In a turbomolecular pump whose rotor turns at 36,000 rpm, this part holds the outer rings of both shaft bearings, which are steel, 35 mm across and 10 mm wide. Measured up from the PTFE washer it stands on, the bearings start at 2 and 120 mm with a 22 mm spacer turning between them, a wave spring (31.4 x 26.5 mm, 1.7 mm high at its 60 N) presses the lower ring down, and the column round it has a 48 mm bore closed by a cap at 130.4 mm. The part must float 0.3 mm on O-rings of 3 mm cord, keep between them an oil film (filled at 25 mm) that carries heat to the column, hold its fits to 80 °C, and stop a rotor lifted by inrushing air, at most 0.1 MPa x 32,700 mm² = 3.3 kN, within 0.4 mm; 400 are needed a year.

Both bearings must share one axis, so their seats are in one piece of 42CrMo4, turned and then ground on the seats. An aluminium seat would open 35 x 11e-6 x 60 = 0.023 mm round the steel rings between 20 and 80 °C.

The upper seat is 35.00 mm. The lower is 35.01 mm, so the spring can slide its ring. The spring's 32 mm pocket ends at 13.7 mm, which gives it its 1.7 mm. A shoulder at 12.2 mm stops a lifted bearing after 0.2 mm. The sleeve is 130.2 mm long and meets the cap after another 0.2 mm.

Outside, 47.4 mm leaves the 0.3 mm film. Three grooves, 43.4 mm across at the floor, leave 2.3 mm for the cord, a squeeze of 23 %. The lower two, at 6 and 114 mm, shut in the oil. The third is at 124 mm. Under the grooves at the bearings 4.2 mm of wall remains. The 26.5 mm bore clears the spacer by 2.25 mm all round.

CAD program (CadQuery, mm):

```python
"""Bearing sleeve. Heights are from the pump's floor; the sleeve stands on its PTFE washer at 120."""

import cadquery as cq

BREAK = 0.3
GLAND_W = 4
GLAND_H = 2.3
BEARING_R = 17.5
BEARING_H = 10
BEARING_Z = (122, 240)
LOWER_TOP, UPPER_TOP = (z + BEARING_H for z in BEARING_Z)
SPRING_R = (13.25, 15.7)
SPRING_H = 1.7
END_PLAY = 0.2  # from the lower bearing to the sleeve's shoulder, and from sleeve to cap: a lifted rotor stops after twice this
SLEEVE_Z = 120
SLEEVE_TOP = UPPER_TOP + END_PLAY
SLEEVE_R = 23.7
DAMPER_Z = (126, 234, 244)
COLUMN_BORE_R = 24


def sleeve_profile():
    """Grooves for the damping rings outside; inside, a sliding seat with the lift stop and the spring's pocket, and a fixed seat."""
    floor, loose, fixed = COLUMN_BORE_R - GLAND_H, BEARING_R + 0.005, BEARING_R
    stop, pocket, bore = LOWER_TOP + END_PLAY, SPRING_R[1] + 0.3, SPRING_R[0]
    spring_top = LOWER_TOP + SPRING_H

    # square outside corners are broken
    grooves = []
    for z in DAMPER_Z:
        low, high = z - GLAND_W / 2, z + GLAND_W / 2
        grooves += [(SLEEVE_R, low - BREAK), (SLEEVE_R - BREAK, low), (floor, low),
                    (floor, high), (SLEEVE_R - BREAK, high), (SLEEVE_R, high + BREAK)]

    outside = [(SLEEVE_R - 0.5, SLEEVE_Z), (SLEEVE_R, SLEEVE_Z + 1), *grooves,
               (SLEEVE_R, SLEEVE_TOP - 1), (SLEEVE_R - 0.5, SLEEVE_TOP)]
    inside = [(BEARING_R + 0.5, SLEEVE_Z), (loose, SLEEVE_Z + 1), (loose, stop),
              (pocket + BREAK, stop), (pocket, stop + BREAK), (pocket, spring_top),
              (bore + BREAK, spring_top), (bore, spring_top + BREAK),
              (bore, BEARING_Z[1] - BREAK), (bore + BREAK, BEARING_Z[1]),
              (fixed, BEARING_Z[1]), (fixed, SLEEVE_TOP - 1), (BEARING_R + 0.5, SLEEVE_TOP)]
    return outside + inside[::-1]


result = (
    cq.Workplane("XZ")
    .polyline(sleeve_profile())
    .close()
    .revolve(360, (0, 0, 0), (0, 1, 0))
)
```
